A camera head that rolls without end needs one zero mark per turn. A magnet must ride on the head's spindle and pass a fixed switch.

From the spindle's last shoulder, rearward:
- tail 13.96 mm in diameter and 3.8 mm long, with a flat 5.98 mm from the axis; the spindle is of magnetic steel;
- a gear with an 18 mm bore ends 0.3 mm ahead of the shoulder, sits on a friction ring and must not creep off rearward;
- the switch's end face is at 4.3 mm, 9.5 mm from the axis. Zero is where the flat faces it;
- round the tail there is a recess of 24 mm diameter, its floor also at 4.3 mm.

The magnet is 2 mm in diameter and 2 mm long, and should pass about 0.6 mm from the switch. Speed 5 rpm, dry gas, 200 a year.

Set straight into the spindle, the magnet would lose much of its field to the steel. A ring of aluminium holds it clear, with 2.5 mm between its edge and the flat.

The ring is 3.8 mm thick, as long as the tail, and 23 mm across, which leaves 0.5 mm to the recess all round. The magnet's hole is 2.1 mm wide and deep, on a radius of 9.5 mm. The magnet then lies 0.1 mm below the surface and passes the switch at 0.6 mm.

The 14 mm bore has a flat to match the spindle's, in line with the magnet. The zero is so set by the shape, and nobody has to adjust it. The ring also covers the gear's 18 mm bore and keeps the gear from creeping off. It is glued to the tail, against the shoulder, and the magnet into its hole, for both go in with play. At this volume it is milled from plate, bore, flat and magnet hole in one clamping. An end mill can't cut the two corners beside the bore's flat sharp, and the 1 mm radius that a 2 mm cutter leaves would foul the sharp edges of the spindle's flat by 0.02 mm. So this cutter runs 0.2 mm past both walls of each corner. The reliefs clear the edges by 0.19 mm, and the spindle stays as it is. Between them, 5.6 mm of the bore's flat are left to set the zero.

CAD program (build123d, mm):

```python
"""Index ring. Holds the roll's magnet clear of the steel spindle, whose flat sets the magnet's angle; it also keeps the gear on its friction ring. z = 0 lies on the spindle's last shoulder, and z runs rearward."""

from build123d import *

MAGNET = (2, 2)
ROLL_GEAR_AT, HEAD_GEAR_W, HEAD_GEAR_GAP = 22.5, 3.9, 0.3
ROLL_INDEX, INDEX_RING, INDEX_RING_AT = (0, 9.5), (23, 3.8), ROLL_GEAR_AT + HEAD_GEAR_W + HEAD_GEAR_GAP  # the ring's magnet passes 0.6 from the switch's end face
SPINDLE_TAIL = (14, INDEX_RING_AT + INDEX_RING[1])
SPINDLE_FLAT = 1
RELIEF_D, RELIEFS_AT = 2, [(-3.4, 5.2), (3.4, 5.2)]  # the cutter runs 0.2 past both walls of each corner beside the bore's flat, clear of the spindle's sharp edges
Z = Vector(0, 0, 1)


def section(*points):
    """Half section of a round piece through (diameter, z) points; a third number chamfers that corner."""
    corners, outline = [Vector(p[0] / 2, 0, p[1]) for p in points], []
    for k, p in enumerate(points):
        here, neighbours = corners[k], (corners[k - 1], corners[(k + 1) % len(points)])
        outline += [here + (n - here).normalized() * p[2] for n in neighbours] if len(p) > 2 else [here]
    return Face(Wire.make_polygon(outline))


def on(normal, *points):
    """Places for holes that enter a face with that outward normal."""
    return Locations(*[Plane(p, z_dir=normal) for p in points])


def stepped_hole(*steps, point=False):
    """A hole of (diameter, depth) steps, ending flat or in a drill's point."""
    outline, top = [(0, 0)], 0
    for d, depth in steps:
        outline += [(d, -top), (d, -depth)]
        top = depth
    add(Solid.revolve(section(*outline, (0, -top - 0.3 * steps[-1][0] * point)), 360, Axis.Z), mode=Mode.SUBTRACT)


(outside, thick), bore = INDEX_RING, SPINDLE_TAIL[0]
with BuildPart() as ring:
    with BuildSketch():
        Circle(outside / 2)
        Circle(bore / 2, mode=Mode.SUBTRACT)
        with Locations((0, bore / 2 - SPINDLE_FLAT)):
            Rectangle(bore, 2 * SPINDLE_FLAT, align=(Align.CENTER, Align.MIN))
        with Locations(*RELIEFS_AT):
            Circle(RELIEF_D / 2, mode=Mode.SUBTRACT)
    extrude(amount=thick)
    with on(Z, (*ROLL_INDEX, thick)):
        stepped_hole((MAGNET[0] + 0.1, MAGNET[1] + 0.1))

result = ring.part
```
